Above the rotor of a hammer mill, wood chips and the odd nail are thrown at 104 m/s against the two end walls of the feed throat, and each wall needs a replaceable facing there: 40 a year for 20 mills. Measured from the shaft's axis, the facing fills the wall between throat plates 150 mm to either side, from the rim of the chamber's lining at radius 564 mm up to a plate edge at 818 mm, and the wall has two 13.5 mm holes at 707 mm up and 81 mm to either side. A 39.8 mm shaft passes through at 597 mm up, carrying a 50 mm tube and a vane that swing from side to side 13 mm from the wall, and the facing has to go in from above while all three are out; the shaft draws out endwise through the end wall.

This plate takes blows from chips and must come off when it is worn, so it is laser-cut from 450 HB wear plate and bolted on, with no welding.

The vane passes 13 mm from the wall. A thickness of 12 mm uses that room and leaves 1 mm for the vane to swing. Nothing may stand proud, so the two M12 holes are countersunk to 27 mm. The cone is 6.75 mm deep, which leaves 5.25 mm of plate below it.

The outline follows the neighbours with small gaps: 298 mm wide between plates 300 mm apart, an arc of 565 mm radius over the lining's rim, and a top edge 2 mm under the plate above. It can therefore be lowered down the throat without trimming.

The shaft's hole is 42 mm, about 1 mm clear all round, so the shaft doesn't rub on the hard plate. The 50 mm tube covers this gap from the inside.

The model, in FreeCAD:

```python
"""Inlet liner, drawn lying flat: the origin is on the rotor shaft's axis, +Y is up in the mill, and the back lies on the wall at Z = 0."""

import FreeCAD as App
import Part
from FreeCAD import Vector

DECK_Z = 440
MOTOR_H = 368
RISER = 127
SHIM = (100, 120, 2)
SHAFT_Z = DECK_Z + RISER + SHIM[2] + MOTOR_H
ROOF_Z = 1775
THROAT_Y = 150
NECK_LAP = 20
SEAT_R = 564
LINER_T = 12
COUNTERSINK = 27
INLET_LINER_BOLT = (81, 1644)
DIRECTOR_Z = 1534
DIRECTOR_D = 40

CLEAR = {4: 4.5, 5: 5.5, 6: 6.6, 8: 9, 10: 11, 12: 13.5, 16: 17.5, 20: 22, 24: 26}  # clearance holes
INLET_LINER_BOLTS = [(y, INLET_LINER_BOLT[1]) for y in (-INLET_LINER_BOLT[0], INLET_LINER_BOLT[0])]

bottom = SEAT_R - 14
top = ROOF_Z - NECK_LAP - 2 - SHAFT_Z
liner = Part.makeBox(2 * (THROAT_Y - 1), top - bottom, LINER_T, Vector(1 - THROAT_Y, bottom, 0))
liner = liner.cut(Part.makeCylinder(SEAT_R + 1, LINER_T))
liner = liner.cut(Part.makeCylinder(DIRECTOR_D / 2 + 1, LINER_T, Vector(0, DIRECTOR_Z - SHAFT_Z, 0)))

for y, z in INLET_LINER_BOLTS:
    liner = liner.cut(Part.makeCylinder(CLEAR[12] / 2, LINER_T, Vector(y, z - SHAFT_Z, 0)))
    # 90 degree countersink: as deep as its radius
    sink = COUNTERSINK / 2
    liner = liner.cut(Part.makeCone(0, sink, sink, Vector(y, z - SHAFT_Z, LINER_T - sink)))

result = liner
Part.show(result)
```
